Lower shell of a toy's handset, held in a child's hand and often dropped; 100,000 a year. Lengths are from mid-length on the centreline, heights from the seam. The upper shell's rim is 135 mm long and 59 mm wide. It has 4.4 mm spigots for 2 mm screws: four, 9.5 mm each side at 3.3 and 52.5 mm toward the nose, through a circuit board whose underside is 3 mm above the seam, and one at the seam, 61.5 mm toward the tail. A holder for two AAA cells, 24.6 x 53 x 12.8 mm, lies open side down, centred 28 mm toward the tail, its open face 10 mm below the seam. A door 1.5 mm thick covers it, with two hooked tongues 4 mm wide at the tail end, 7.5 mm each side, and a 2 mm screw 4 mm toward the nose, in a 7 mm cup that reaches 3.5 mm in from the back. A 5 mm lamp looks out of the nose at the seam.

The cells must be changed without opening the handset, so the floor has an opening of 22.6 x 49 mm. That is smaller than the holder, which rests on a ledge round it, inside a fence with 0.2 mm to spare. It can't fall out with the door off.

The shell is ABS, 13 mm deep with 1.5 mm walls. The door lies in a recess of its own thickness, so nothing stands out for small fingers to lever. Two slots of 4.6 mm take its tongues, and a boss with a 1.6 mm pilot takes its screw.

Five 8 mm tubes receive the upper shell's spigots. Four rise 3 mm above the seam and carry the circuit board, so the same screws clamp board and shells. Half of a 5.2 mm hole in the nose holds the lamp, and the other half belongs to the upper shell, so no side core is needed.

The part in build123d (millimetres):

```python
"""Handset bottom. z = 0 is its back, 13 below the seam; +y is toward the nose."""

import math
from functools import cache
from build123d import *

SMALL_WALL = 1.5
DRAFT, PIN_DRAFT = 1.2, 0.6
PLAY = 0.2
SCREW_D = 2.6
SMALL_D = 2
TUBE_D = 8
RECESS_D = 5.4
SPIGOT_L = 1.2
SEAT = 3
SMALL_POST_D = 4.4
SPIGOT_D = {SCREW_D: 2 * SCREW_D, SMALL_D: SMALL_POST_D}
TIERS = BACK_Z, SEAM_Z, FACE_Z = 0, 13, 21
KEY_FIELD = [[(5, 60), (18, 52), (23, 38), (24.5, 20), (18, 0)], [(7, 64.5), (22, 56), (27.5, 40), (29.5, 20), (22, -3)], [(6, 63), (19, 53), (23.5, 38), (25.5, 18), (20, 1)]]
GRIP = [[(15.5, 12), (18.5, -30), (15, -57), (5, -65.5)], [(18.3, 12), (22.5, -30), (15.5, -62), (6, -67.5)], [(14.5, 12), (15.5, -30), (11, -56), (5, -64.5)]]
TAIL = [(5.8, -67.4, SEAM_Z - 1.6), (5.8, -67.4, SEAM_Z + 1.6)]
HORN = [(7, 67.5, SEAM_Z), (11, 67.5, SEAM_Z), (22.6, 56.4, SEAM_Z), (23.5, 48, SEAM_Z), (7, 54, SEAM_Z),
        (7.6, 65.6, 22), (10, 65.6, 22), (19.6, 55.6, 22), (20, 49.5, 22), (7.6, 56.5, 22), (8, 60, 5), (19, 52, 5)]
KEY_BOARD_Z = 16
HANDSET_SCREWS = [*((s * 9.5, y, KEY_BOARD_Z) for y in (3.3, 52.5) for s in (-1, 1)), (0, -61.5, SEAM_Z)]
SHORT_L = 6
EMITTER_D = 5
EMITTER_Y = 57.4
HOLDER = (24.6, 53, 12.8)
BAY_Y = -28
LEDGE_Z = 3
DOOR_SCREW, DOOR_CUP_D, DOOR_END, TONGUES = (0, 4, 3.5), 7, BAY_Y - HOLDER[1] / 2 - 1, (-7.5, 7.5)
X, Y, Z = Vector(1, 0, 0), Vector(0, 1, 0), Vector(0, 0, 1)
CUT = Mode.SUBTRACT


def tan(degrees):
    return math.tan(math.radians(degrees))


def flip(points, i=0):
    return [tuple(-v if k == i else v for k, v in enumerate(p)) for p in points]


def both(points, i=0):
    """The points and their mirror images, in order round an outline."""
    return [*points, *flip([p for p in points if p[i]], i)[::-1]]


def spot(axis, at, along):
    """The point with these two coordinates across an axis, and one along it."""
    return Vector(*at[:"xyz".index(axis)], along, *at["xyz".index(axis):])


def polyhedron(polygons):
    solid = Solid(Shell([Face(Wire.make_polygon(p)) for p in polygons]))
    return solid if solid.volume > 0 else Solid(solid.wrapped.Reversed())


@cache
def facet_planes(corners):
    with BuildPart() as hull:
        ConvexPolyhedron(corners)
    middle, planes = hull.part.center(), []
    for face in hull.faces():
        n, p = face.normal_at(), face.vertices()[0].center()
        n = n if n.dot(p - middle) > 0 else -n
        if all(math.dist(tuple(n), m) > 1e-6 for m, _ in planes):
            planes.append((tuple(n), n.dot(p)))
    return planes


def facets(corners, inset=0):
    """The faceted block through these corners, with every facet set in by inset."""
    planes, polygons = facet_planes(tuple(map(tuple, corners))), []
    for n, d in planes:
        on = Plane(Vector(n) * (d - inset), z_dir=n)
        outline = [tuple(on.from_local_coords(p)) for p in ((-900, -900), (900, -900), (900, 900), (-900, 900))]
        for m, e in planes:
            over, kept = [x * m[0] + y * m[1] + z * m[2] - e + inset for x, y, z in outline], []
            for p, q, s, t in zip(outline, outline[1:] + outline[:1], over, over[1:] + over[:1]):
                if s < 1e-8:
                    kept.append(p)
                if min(s, t) < -1e-8 and max(s, t) > 1e-8:
                    kept.append(tuple(a + (b - a) * s / (s - t) for a, b in zip(p, q)))
            outline = kept
        outline = [p for p, q in zip(outline, outline[1:] + outline[:1]) if math.dist(p, q) > 1e-6]
        if len(outline) > 2:
            polygons.append(outline)
    return polyhedron(polygons)


def armour(corners, inset, axis, side, parting=0):
    """Facets for the half shell on one side of a parting: every corner is carried down to the parting with draft."""
    i = "xyz".index(axis)
    spans = [(min(p[k] for p in corners), max(p[k] for p in corners)) for k in range(3)]
    apex = 0.35 * min(b - a for k, (a, b) in enumerate(spans) if k != i) / tan(DRAFT)
    feet = [tuple(parting if k == i else (a + b) / 2 + (p[k] - (a + b) / 2) / (1 - abs(p[i] - parting) / apex) for k, (a, b) in enumerate(spans)) for p in corners]
    own = [p for p in corners if (p[i] - parting) * side > 0]
    return facets([*feet, *own, *(tuple(2 * parting - v if k == i else v for k, v in enumerate(p)) for p in own)], inset)


def grown(outline, by):
    """The outline with every edge moved out."""
    turn = math.copysign(1, sum(a[0] * b[1] - a[1] * b[0] for a, b in zip(outline, outline[1:] + outline[:1])))
    normals = [((b[1] - a[1]) * turn / math.dist(a, b), (a[0] - b[0]) * turn / math.dist(a, b)) for a, b in zip(outline, outline[1:] + outline[:1])]
    return [tuple(p[k] + by * (m[k] + n[k]) / (1 + m[0] * n[0] + m[1] * n[1]) for k in (0, 1)) for p, m, n in zip(outline, normals[-1:] + normals, normals)]


def prism(outline, axis, *levels, draft=0):
    """The outline carried along an axis. It has its size at the first level, and narrows by the draft toward the others."""
    rings = [[spot(axis, p, v) for p in grown(outline, -abs(v - levels[0]) * tan(draft))] for v in sorted(levels)]
    return polyhedron([rings[0], rings[-1], *([a[k - 1], a[k], b[k], b[k - 1]] for a, b in zip(rings, rings[1:]) for k in range(len(a)))])


def box(u0, u1, v0, v1):
    return [(u0, v0), (u1, v0), (u1, v1), (u0, v1)]


def turned(at, way, *steps):
    """A body of revolution about a line through at; each step is (distance along, diameter)."""
    plane = Plane(Vector(at), x_dir=Z if abs(way.Z) < 0.9 else X, z_dir=way)
    profile = [(0, 0, steps[0][0]), *((d / 2, 0, s) for s, d in steps if d), (0, 0, steps[-1][0])]
    return Solid.revolve(Face(Wire.make_polygon([plane.from_local_coords(p) for p in profile])), 360, Axis(plane.origin, way))


def pin(at, way, d, length, draft=PIN_DRAFT):
    """A round boss or hole that has its diameter at its start, and widens by the draft."""
    return turned(at, way, (0, d), (length, d + 2 * length * tan(draft)))


def bore(at, way, d, depth, draft=PIN_DRAFT):
    """A cored hole with a lead-in at its mouth."""
    return turned(at, way, (-0.1, d + 0.7), (0.3, d), (depth, d - 2 * depth * tan(draft)))


def beyond(axis, side, parting=0):
    """All that lies on one side of a parting."""
    return prism(box(-400, 400, -400, 400), axis, parting, parting + side * 400)


def screw_tube(at, way, length=45):
    return pin(at, -way, TUBE_D, length)


def screw_recess(at, way, d=SCREW_D, length=45):
    return turned(at, -way, (-0.1, SPIGOT_D[d] + 0.8), (0.3, SPIGOT_D[d] + PLAY), (SPIGOT_L, SPIGOT_D[d] + PLAY), (SPIGOT_L, d + 0.3),
                  (SEAT, d + 0.3), (SEAT, RECESS_D), (length, RECESS_D + 2 * length * tan(PIN_DRAFT)))


@cache
def handset_form(inset, side):
    field, grip = ([(x, y, z) for z, outline in zip(TIERS, tiers) for x, y in outline] for tiers in (KEY_FIELD, GRIP))
    with BuildPart() as form:
        add([armour(corners, inset, "z", side, SEAM_Z) for corners in (both(field), both(grip + TAIL), HORN, flip(HORN))])
    return form.part


def emitter_hole():
    return pin((0, EMITTER_Y + 2, SEAM_Z), Y, EMITTER_D + PLAY, 9, 0)


def bay(more, start, end, draft=0):
    """The battery holder's outline."""
    w, length, _ = HOLDER
    return prism(grown(box(-w / 2, w / 2, BAY_Y - length / 2, BAY_Y + length / 2), more), "z", start, end, draft=draft)


def door_form(more):
    x, y, z = DOOR_SCREW
    plate = prism(grown(box(-HOLDER[0] / 2 - 1, HOLDER[0] / 2 + 1, DOOR_END, BAY_Y + HOLDER[1] / 2), more), "z", BACK_Z, SMALL_WALL)
    ear = prism(box(x - DOOR_CUP_D / 2 + 0.5 - more, x + DOOR_CUP_D / 2 - 0.5 + more, BAY_Y, y), "z", BACK_Z, SMALL_WALL)
    return plate.fuse(ear, pin((x, y, BACK_Z), Z, DOOR_CUP_D + 2 * more, z, -PIN_DRAFT))


@cache
def make_handset_bottom():
    """The battery holder lies open side down in a fence, over the opening that the door covers."""
    x, y, z = DOOR_SCREW
    tubes = [screw_tube(at, Z, at[2] - 1) for at in HANDSET_SCREWS]
    with BuildPart() as room:
        add(handset_form(SMALL_WALL, -1))
        add([*tubes, bay(2.4, LEDGE_Z, BACK_Z, -DRAFT), bay(PLAY + 1.1, LEDGE_Z + 3, LEDGE_Z, -DRAFT) - bay(PLAY, LEDGE_Z, LEDGE_Z + 4, -DRAFT)], mode=CUT)
        add(turned((x, y, BACK_Z), Z, (0, DOOR_CUP_D + 2.9), (z + 1.2, DOOR_CUP_D + 2.8), (z + 1.2, SMALL_POST_D + 0.1), (z + SHORT_L + 0.4, SMALL_POST_D)), mode=CUT)
    with BuildPart() as bottom:
        add(handset_form(0, -1))
        add([beyond("z", 1, SEAM_Z), room.part, emitter_hole()], mode=CUT)
        add([tube & beyond("z", 1, SEAM_Z - 1) for tube in tubes])
        add([door_form(PLAY), prism(box(-HOLDER[0] / 2 + 1, HOLDER[0] / 2 - 1, BAY_Y - 24.5, BAY_Y + 24.5), "z", 1, LEDGE_Z + 1)], mode=CUT)
        add([prism(box(k - 2.3, k + 2.3, DOOR_END - 2.6, DOOR_END + 5.5), "z", SMALL_WALL, LEDGE_Z + 4) for k in TONGUES], mode=CUT)
        add([*(screw_recess(at, Z, SMALL_D) for at in HANDSET_SCREWS), bore(DOOR_SCREW, Z, 0.8 * SMALL_D, SHORT_L - 0.8)], mode=CUT)
    return bottom.part


result = make_handset_bottom()
```
